The wire feeder on a welding robot is live at welding voltage, while the steel bracket that carries it is earthed. A part is needed between them.

- Bracket pad: flat, upright, 70 mm wide and 64 mm high. A leg 46 mm wide runs up flush with it. The leg's middle lies 36.5 mm to one side of the pad's, and it starts 10 mm below the pad's middle.
- The feeder's flat face is larger than the pad, except at the foot, where it ends 4 mm above the pad's edge.
- Four M6 screws join the two on a pattern 50 mm wide and 26 mm high, whose middle lies 9 mm below the pad's middle. They are already insulated from the bracket.
- The feeder weighs 5.5 kg, with its centre about 80 mm out from the joint's face and 80 mm above the middle of the screw pattern, and moves with the arm.
- Metal dust settles on everything, so a surface path of several millimetres is wanted.
- The joint must stay tight. 800 a year.

With the arm level the joint carries 5.5 × 9.81 × 0.08 = 4.3 N m, or about 166 N on the upper pair of screws across their 26 mm spacing. Tilted back by 45°, the feeder has a lever of √(80² + 80²) = 113 mm, which makes 6.1 N m and about 235 N. Even if the arm's acceleration trebles that, it is some 700 N on two M6 screws. Strength is therefore easy. The material has to insulate and not creep under four tight screws, which is why I take phenolic laminate and not a soft plastic.

It is a plain rectangle, 78 × 72 × 4 mm, sawn from strip and drilled in a jig. No mould is needed.

The plate stands out 4 mm past the pad all round. With its 4 mm thickness, dust must bridge at least 8 mm of surface where the pad's edge is free. At the top and on one side the bracket's leg runs on past the plate, and there the distance is only the 4 mm thickness. That is the place to keep clean.

The four holes are 6.6 mm, and their pattern sits 9 mm below the plate's middle to follow the bracket.

The model, in CadQuery:

```python
"""Feeder insulator. z is up and x points from the feeder to the bracket, whose pad lies on x = -97 with its middle at y = 13, z = 72; its leg is toward -y."""

import cadquery as cq


def corners(length, width):
    return [(length / 2, width / 2), (-length / 2, width / 2), (-length / 2, -width / 2), (length / 2, -width / 2)]


CLEAR = {3: 3.4, 4: 4.5, 5: 5.5, 6: 6.6, 8: 9, 10: 11, 16: 18}
HORN_Y = -47
BRACKET_X, INSULATOR_T = -97, 4  # the feeder is live, and stands on an insulating plate
FEEDER_W = 120
FEEDER_Y = HORN_Y + FEEDER_W / 2
FEEDER_SPOTS = [(FEEDER_Y + y, 63 + z) for y, z in corners(50, 26)]

BRACKET_PAD_Z = 72
INSULATOR = (78, 72)

plate = (
    cq.Workplane("YZ", origin=(BRACKET_X, 0, 0))
    .moveTo(FEEDER_Y, BRACKET_PAD_Z)
    .rect(*INSULATOR)
    .pushPoints(FEEDER_SPOTS)
    .circle(CLEAR[6] / 2)
    .extrude(-INSULATOR_T)
)

result = plate
```
